Design the beam under the edge rollers of a glass unloading table.

- Operators draw sheets of up to 215 kg sideways over these rollers. At worst the whole 2,110 N rests on the beam at mid-span.
- Datum: the first roller bracket's screw, x along the table.
- Four brackets, each 44 long, are held by M8 screws from above at x 0, 828, 1,468 and 2,108.
- A 2 mm cover panel lies between brackets and beam; its underside is 1,018 above the floor.
- Two bearers, 60 wide, carry the beam at x 121 and 2,105. Their tops are at 898, and they end 30 outside the screw line.
- Room along x: from -100 to 2,230.
- The rollers should not sink by more than 1 mm.
- Indoors, with glass dust; one per table, 20 tables a year.

Between bearers and panel there are 1,018 - 898 = 120, so a hollow section 120 high fills the gap without packing. I choose 60 x 120 x 5 in S235, sawn to length and welded on the bearers. Its 60 width puts the outer face flush with the bearers' ends.

The span is 1,984. With 2,110 N in the middle the moment is 2,110 x 1,984 / 4 = 1.05 kN m. A modulus of about 50 cm3 gives 21 N/mm2, and the sag is about 0.5 mm. Stiffness decides here, not strength.

The beam runs 22 past the first and last screws, half a bracket's length, so that every bracket is fully supported. That makes it 2,152 long. The four M8 threads are cut straight into the 5 mm top wall, four turns each, so no nuts have to be reached inside.

The part in OpenSCAD (millimetres):

```openscad
// Unloading side beam.

$fn = 96;

BEAM = [60, 120, 5];  // width, height, wall
SIDE_LONG = 828;
SIDE_SHORT = 640;
UNLOADING_BRACKETS_X = [for (x = [0, SIDE_LONG, SIDE_LONG + SIDE_SHORT, SIDE_LONG + 2 * SIDE_SHORT]) 13340 + x];
SIDE_BEAM_END = 22;
eps = 0.01;

module rounded_rectangle(width, height, r) {
    offset(r = r)
        square([width - 2 * r, height - 2 * r], center = true);
}

// A cold-formed hollow section along x.
module hollow_section(section, x) {
    width = section[0];
    height = section[1];
    wall = section[2];
    translate([x[0], 0, 0])
        rotate([90, 0, 90])
            linear_extrude(height = x[1] - x[0])
                difference() {
                    rounded_rectangle(width, height, 2 * wall);
                    rounded_rectangle(width - 2 * wall, height - 2 * wall, wall);
                }
}

// Holes going down from the points.
module drill(d, points, depth) {
    for (point = points)
        translate(point - [0, 0, depth + eps])
            cylinder(d = d, h = depth + 2 * eps);
}

brackets = UNLOADING_BRACKETS_X;

difference() {
    hollow_section(BEAM, [-SIDE_BEAM_END, brackets[3] - brackets[0] + SIDE_BEAM_END]);
    drill(8, [for (x = brackets) [x - brackets[0], 0, BEAM[1] / 2]], BEAM[2]);
}
```
